This part of a hand-pumped busbar cutter holds the ram's oil at 700 bar and links pump, valves and tank. Heights are from its open lower end.

- Piston: 59.9 mm, stroke 48; home, its top is at 85. The seal works between 27 and 81.
- Collar: M76 × 2 up to 22, end at 26. A set screw locks it from the left at 13.
- At height 98: G3/8 coupler left, M10 × 1 filler plug rear, release stem front (M8, 10 mm land, 5 mm ball), kept in by a 4 mm pin.
- On top: pump barrel, M20 × 1.5, 23 mm stub, shoulder at 139, O-ring 20 × 2; overload valve, M10 × 1, 31 mm right of the axis, seat at 128.
- Tank: a can, 85 mm inside, rim at 113, squeezes a bladder's bead into a 79 mm groove from 117 to 123.
- Release leads to the bladder.
- 600 a year.

Cylinder and valve block are one piece, which saves a joint at 700 bar. It is turned from 42CrMo4 bar, cross-drilled, toughened and honed.

The bore is 60 mm and the wall 9 mm. Hoop stress at the bore is 70 × (39² + 30²) / (39² − 30²) = 273 MPa. The thread relief leaves only 6.5 mm of wall, but it ends at height 26, below the seal's lowest point, so no oil presses there. It carries the pull of the roof: 198 kN / 1,358 mm² = 146 MPa.

One drilling across the block at height 98 joins the coupler to the overload valve. It crosses a 4.5 mm hole on the axis that runs from the pump to the bore. The release ball shuts a side branch, and beyond it a hole leads up into the bladder.

A 40 mm recess in the roof lets oil spread over the piston at the first stroke.

CAD program (CadQuery, mm):

```python
"""Cylinder. Cylinder and valve block in one; a cross gallery joins coupler, bore and the valves."""

from math import radians, sqrt, tan
import cadquery as cq

HEAD_Z = 210
HEAD_H = 78
LOCK_H = 65
COLLAR_FLOOR_H = 51
COLLAR_THREAD = 76
SHIM_T = 1
CYLINDER_Z = HEAD_Z + COLLAR_FLOOR_H + SHIM_T
CYLINDER_D, VALVE_BLOCK_D, VALVE_BLOCK_H, GALLERY_H, CAN_SEAT_H = 78, 88, 77, 98, 113
BORE, BORE_DEPTH, RECESS_D, RECESS_DEPTH, DECK_H, CYLINDER_H, SPIGOT_D = 60, 85, 40, 1.5, 128, 139, 84.4
RUN_OUT_D, RUN_OUT_L, ROOF_R = BORE + 0.2, 3.5, 2.5  # the bore ends in a rounded run-out
SPIGOT_GROOVE = (79, 117, 6)
COLLAR_RELIEF = (COLLAR_THREAD - 3, HEAD_Z + HEAD_H - CYLINDER_Z - 4, 4)
LOCK_FACE, LOCK_SPOT, LOCK_SPOT_H = 36, 12, HEAD_Z + LOCK_H - CYLINDER_Z  # the locking screw bears on a flat below the thread
PORT_D = 16.66
COUPLER_FACE, COUPLER_SPOT, RELEASE_FACE, RELEASE_SPOT, OVERLOAD_X, RETURN_Y, FILLER_Y = 42, 24, 43, 16, 31, -19.5, 30
BARREL_PORT, BARREL_SEAL = [(20, 25.5, 180), (18.5, 28, 180), (8, 35, 180), (4.5, 53, 118)], (24, 1.55, 180)
COUPLER_PORT = [(PORT_D, 13, 180), (15.25, 15.5, 180), (6.5, 74, 118)]
FILLER_PORT, FILLER_PASSAGE = [(10, 9, 180), (9, 14, 118)], [(6, 31, 118)]
RELEASE_PORT, RELEASE_LEAD_IN = [(10, 13.5, 180), (8, 24.5, 180), (6.8, 30, 118), (3.5, 42, 118)], (11, 0, 60)
OVERLOAD_PORT = [(10, 12.5, 180), (9, 14.5, 118), (4, 30, 118)]
RETURN_PORT, STOP_PIN_PORT = [(4, 29, 118)], [(4, 35, 118)]
BLADDER_BORE = 82
BARREL_FOOT_D = 34
SMALL_BALL = 5
STEM_PITCH = 1.25
STEM_RELIEF, STOP_PIN_X = (5, 13, 6), 4.8  # the stop pin passes beside this neck, and keeps the stem in


def seat_depth(chamber, hole, ball):
    """How deep a ball's centre lies when it shuts the hole at the point of a drilled chamber."""
    return chamber[1] + (chamber[0] - hole[0]) / 2 / tan(radians(chamber[2] / 2)) - sqrt(ball ** 2 - hole[0] ** 2) / 2


RELEASE_BALL_Y = seat_depth(*RELEASE_PORT[2:], SMALL_BALL) - RELEASE_FACE
STOP_PIN_Y = (RELEASE_BALL_Y - SMALL_BALL / 2 - STEM_RELIEF[1] - STEM_PITCH
              - sqrt((STOP_PIN_PORT[0][0] / 2) ** 2 - (STOP_PIN_X - RELEASE_PORT[1][0] / 2) ** 2))


def steps(start, *lands):
    """The (radius, z) contour of a shaft; a land is diameter, end, chamfer at its start, chamfer at its end."""
    contour = []
    for d, end, first, last in lands:
        contour += [(d / 2 - first, start), (d / 2, start + first), (d / 2, end - last), (d / 2 - last, end)]
        start = end
    return list(dict.fromkeys(contour))


def drill(body, at, along, bores):
    """Cuts a stepped drilling into the body."""
    place = cq.Location(cq.Plane(origin=at, normal=along))
    for d, depth, point in bores:
        corners = list(dict.fromkeys([(0, 0), (d / 2, 0), (d / 2, depth), (0, depth + d / 2 * tan(radians(90 - point / 2)))]))
        tool = cq.Workplane("XZ").polyline(corners).close().revolve(360, (0, 0, 0), (0, 1, 0))
        body = body.cut(cq.Workplane(obj=tool.val().moved(place)))
    return body


CYLINDER = steps(0, (COLLAR_THREAD, sum(COLLAR_RELIEF[1:]), 1.5, 0), (CYLINDER_D, VALVE_BLOCK_H, 0, 0), (VALVE_BLOCK_D, CAN_SEAT_H, 2, 0),
                 (SPIGOT_D, SPIGOT_GROOVE[1], 0, 0.5), (BLADDER_BORE, DECK_H, 0, 1.5), (BARREL_FOOT_D, CYLINDER_H, 0, 0.5))

part = (
    cq.Workplane("XZ")
    .polyline([(0, 0), *CYLINDER, (0, CYLINDER_H)])
    .close()
    .revolve(360, (0, 0, 0), (0, 1, 0))
)
for root, start, width in (COLLAR_RELIEF, SPIGOT_GROOVE):
    part = part.cut(cq.Workplane("XY", origin=(0, 0, start)).circle(root).circle(root / 2).extrude(width))

cylinder_bore = (
    cq.Workplane("XZ")
    .moveTo(0, 0)
    .lineTo(BORE / 2 + 1.5, 0)
    .lineTo(BORE / 2, 4)
    .lineTo(BORE / 2, BORE_DEPTH - RUN_OUT_L)
    .lineTo(RUN_OUT_D / 2, BORE_DEPTH - RUN_OUT_L + 0.8)
    .lineTo(RUN_OUT_D / 2, BORE_DEPTH - ROOF_R)
    .tangentArcPoint((RUN_OUT_D / 2 - ROOF_R, BORE_DEPTH), relative=False)
    .lineTo(0, BORE_DEPTH)
    .close()
    .revolve(360, (0, 0, 0), (0, 1, 0))
)
part = part.cut(cylinder_bore)

part = drill(part, (0, 0, BORE_DEPTH), (0, 0, 1), [(RECESS_D, RECESS_DEPTH, 180)])
part = drill(part, (0, 0, CYLINDER_H), (0, 0, -1), [BARREL_SEAL, *BARREL_PORT])
part = drill(part, (OVERLOAD_X, 0, DECK_H), (0, 0, -1), OVERLOAD_PORT)
part = drill(part, (0, RETURN_Y, DECK_H), (0, 0, -1), RETURN_PORT)
part = drill(part, (STOP_PIN_X, STOP_PIN_Y, DECK_H), (0, 0, -1), STOP_PIN_PORT)
part = drill(part, (-COUPLER_FACE, 0, GALLERY_H), (1, 0, 0), COUPLER_PORT)
part = drill(part, (-COUPLER_FACE, 0, GALLERY_H), (-1, 0, 0), [(COUPLER_SPOT, 5, 180)])
part = drill(part, (0, -RELEASE_FACE, GALLERY_H), (0, 1, 0), [*RELEASE_PORT, RELEASE_LEAD_IN])
part = drill(part, (0, RELEASE_FACE, GALLERY_H), (0, -1, 0), FILLER_PORT)
part = drill(part, (0, FILLER_Y, DECK_H), (0, 0, -1), FILLER_PASSAGE)
for way in (-1, 1):
    part = drill(part, (0, way * RELEASE_FACE, GALLERY_H), (0, way, 0), [(RELEASE_SPOT, 5, 180)])
part = drill(part, (-LOCK_FACE, 0, LOCK_SPOT_H), (-1, 0, 0), [(LOCK_SPOT, 5, 180)])

result = part
```
